Five of these go into each exercise glove, 100,000 a year. Each is one length of an air line that drives a digit by growing and shrinking between two clips.

- Clip seats: 11.1 mm bore, up to 8 mm long, their middles 31 mm apart along the axis. With the hand closed and no pressure they stand at 10° to each other.
- First end: a 9.95 mm spigot enters, from 3 mm before the clip's middle to 3 mm past it.
- Second end: enters a 10.0 mm socket over the same 6 mm. In some places a plug with an 8.75 mm pilot, 5 mm long, goes inside this end instead.
- Joints are airtight for good.
- At least 16 N of push at 100 kPa and 9 N of pull at 60 kPa of suction.
- It comes straight at 14 to 18 kPa of suction, together with its neighbours.
- Cloth lies 15 mm below the axis; the next digit allows 22 mm across.

Force settles the diameter. With crests of 20 mm, roots of 12 mm and a 0.9 mm wall, the mean diameter is 15.1 mm and the area 179 mm²: 18 N at 100 kPa, 10.7 N at 60 kPa of suction. The crests stay 5 mm clear of the cloth.

I blow-mould it in soft PVC, which folds easily and takes solvent cement. It is blown with its 10° bend, so it rests in the closed hand's shape. Four folds share the 22 mm between the straight necks, 5.5 mm each, with rounded crests and roots. A bend this slight needs a stiff wall if the section is to straighten no earlier than its neighbours; 0.9 mm should do that, to be tested.

The 11 mm neck would be only 9.2 mm inside, so its socket is reamed to 10 mm. The other end is moulded to 9.95 mm outside and bored to 8.8 mm for the plug. Once cemented, each thinned wall is backed by its neighbour.

The model, in build123d:

```python
"""Bellows root."""

import math
from build123d import *

CREST_D, ROOT_D, NECK_D = 20, 12, 11
FOLD_R = 0.35  # crests and roots are rounded so on their hollow side
NECK_RUN = 4.5  # straight neck to each side of a clip's middle
LAP = 3  # socket and spigot reach so far past a clip's middle
SOCKET_ID, SPIGOT_HOLE, SPIGOT_LEAD, BOND_PLAY = 10, 8.8, 0.1, 0.05  # the mould sizes the spigot, which is then bored open; a thick-walled socket is reamed
SPIGOT_D = SOCKET_ID - BOND_PLAY
SECTIONS = {"root": (10, 31, 4, 0.9), "flat": (10, 34, 4, 0.9), "bent": (30, 34, 4, 0.6), "tight": (50, 34, 4, 0.5), "long": (60, 44, 5, 0.5)}
PILOT_L = 5


def bend_radius(kind):
    bend, length = SECTIONS[kind][:2]
    return (length - 2 * NECK_RUN) / math.radians(bend)


def on_bend(kind, part):
    """From a clip to a place on the bend of the section that follows it; part runs from 0 to 1."""
    return Pos(NECK_RUN, 0, -bend_radius(kind)) * Rot(0, SECTIONS[kind][0] * part, 0) * Pos(0, 0, bend_radius(kind))


def next_clip(kind):
    return on_bend(kind, 1) * Pos(NECK_RUN, 0, 0)


def fold_line(kind, side, out):
    """Start, middle and end of each round along a section's top (side 1) or underside (side -1), out from the middle of its wall."""
    folds, wall = SECTIONS[kind][2:]
    turn = FOLD_R + wall / 2
    radii = [NECK_D / 2 + turn, *[CREST_D / 2 - turn, ROOT_D / 2 + turn] * folds]
    centres = [(on_bend(kind, k / (2 * folds)) * Pos(0, 0, side * (r - wall / 2))).position for k, r in enumerate(radii[:-1] + radii[:1])]
    runs = [b - a for a, b in zip(centres, centres[1:])]
    flanks = [run.normalized().rotate(Axis.Y, -side * (90 + (-1) ** k * math.degrees(math.asin(2 * turn / run.length)))) for k, run in enumerate(runs)]
    normals = [Vector(0, 0, side), *flanks, Plane(next_clip(kind)).z_dir * side]
    return [[centre + normal * (out - (-1) ** k * turn) for normal in (a, (a + b).normalized(), b)] for k, (centre, a, b) in enumerate(zip(centres, normals, normals[1:]))]


def bellows_body(kind, inset=0, past=0):
    """A section's outside, or with its wall as inset the room in it, run on past both ends."""
    out, neck, spigot = SECTIONS[kind][3] / 2 - inset, NECK_D / 2 - inset, SPIGOT_D / 2 - inset
    ring = lambda place, x, r: tuple((place * Pos(x, 0, z)).position for z in (r, -r))
    rounds = [list(zip(*pair)) for pair in zip(fold_line(kind, 1, out), fold_line(kind, -1, out))]
    flanks = [[ring(Pos(), -LAP - past, neck), rounds[0][0]], *([a[-1], b[0]] for a, b in zip(rounds, rounds[1:]))]
    steps = [(-LAP - 0.2 - inset, neck), (-LAP - inset, spigot), (LAP - 1, spigot), (LAP, spigot - SPIGOT_LEAD), *[(LAP + past, spigot - SPIGOT_LEAD)] * bool(past)]
    end = [rounds[-1][-1], *(ring(next_clip(kind), *step) for step in steps)]
    with BuildPart() as body:
        for rings in (*(rings for pair in zip(flanks, rounds) for rings in pair), end):
            for top, bottom in rings:
                with BuildSketch(Plane((top + bottom) / 2, x_dir=bottom - top, z_dir=(bottom - top).cross(Vector(0, 1, 0)))):
                    Circle((top - bottom).length / 2)
            loft(ruled=rings is end)
    return body.part


def reamed(kind):
    return NECK_D - 2 * SECTIONS[kind][3] < SOCKET_ID


def bore(d, x0, x1):
    return Solid.make_cylinder(d / 2, x1 - x0, Plane.YZ.offset(x0))


kind = "root"

outside, room = bellows_body(kind), bellows_body(kind, SECTIONS[kind][3], 1)
with BuildPart() as bellows:
    add(outside)
    add(room, mode=Mode.SUBTRACT)
    add(next_clip(kind) * bore(SPIGOT_HOLE, LAP - PILOT_L - 0.2, LAP + 1), mode=Mode.SUBTRACT)
    if reamed(kind):
        add(bore(SOCKET_ID, -LAP - 1, LAP + 0.2), mode=Mode.SUBTRACT)

result = bellows.part
```
